- Turns a compass card to north and keeps its marked north true to 2 degrees.
- Datum: the card's axis and underside, with north as the direction.
- Card: 32 mm across, 0.46 mm thick, with a 1.15 mm hole 10.9 mm north of the axis. Nothing may stand above its face.
- A central brass tail, 3.3 mm in diameter with a flat 1.3 mm north of the axis, passes through and is riveted below, with a head 3.9 mm across.
- Room: a bowl of 17.5 mm radius around; a locking eye 1.5 mm below the datum, out to 2.3 mm radius.
- The card must hang level in middle northern latitudes, where the north end is pulled down.
- Knocks and damp air. 20,000 a year.

Hardened tool steel keeps its magnetism well enough and can be stamped first. The bar is 26 by 3 mm, from 0.76 mm strip, with a 6.4 mm hub that leaves 1.5 mm of metal round the tail's hole.

The tail's flat is only 2 mm long, and 0.05 mm of play there would let the bar turn nearly 3 degrees. So the same die half-shears a 1 mm peg, 0.4 mm high, at 10.9 mm north. In the card's hole it has 0.075 mm of play a side, or 0.4 degrees, and it ends 0.06 mm below the card's face. Beside it 1 mm of bar remains, more than the thickness.

The south arm is 0.4 mm longer than the north, as a counterweight to the dip. The steel is blackened against rust.

CAD program (FreeCAD, mm):

```python
"""Magnet. Its south arm is the longer, to balance the dip. A half-sheared peg on its north arm sets it to the card's north.

The bar stands on z = 0 with north along +x; the card's underside lies on its upper face, at z = MAGNET_T.
"""

import math

import FreeCAD as App
import Part
from FreeCAD import Vector

KEY_D = 3.3
KEY_FLAT = 1.3
MAGNET_L, MAGNET_W, MAGNET_T, MAGNET_HUB, DIP_TRIM = 26, 3, 0.76, 6.4, 0.4
PEG_AT = 10.9
PEG_D = 1
PEG_H = 0.4


def north_key(play=0):
    """The section of the central brass tail: its flat faces north, and brings the magnet's peg to its hole in the card."""
    radius, flat = KEY_D / 2 - play, KEY_FLAT - play
    half = math.sqrt(radius**2 - flat**2)
    start, end = Vector(flat, half, 0), Vector(flat, -half, 0)
    arc = Part.Arc(start, Vector(-radius, 0, 0), end).toShape()
    return Part.Face(Part.Wire([arc, Part.makeLine(end, start)]))


bar = Part.makeBox(
    MAGNET_L, MAGNET_W, MAGNET_T, Vector(-DIP_TRIM / 2 - MAGNET_L / 2, -MAGNET_W / 2, 0)
)
hub = Part.makeCylinder(MAGNET_HUB / 2, MAGNET_T)
magnet = bar.fuse(hub).removeSplitter()
upright = [e for e in magnet.Edges if e.BoundBox.ZLength > MAGNET_T / 2]
magnet = magnet.makeFillet(0.5, upright)
magnet = magnet.cut(north_key().extrude(Vector(0, 0, MAGNET_T)))

peg = Part.makeCylinder(PEG_D / 2, MAGNET_T + PEG_H, Vector(PEG_AT, 0, 0))
peg_recess = Part.makeCylinder(PEG_D / 2, PEG_H, Vector(PEG_AT, 0, 0))

result = magnet.fuse(peg).cut(peg_recess).removeSplitter()
Part.show(result)
```
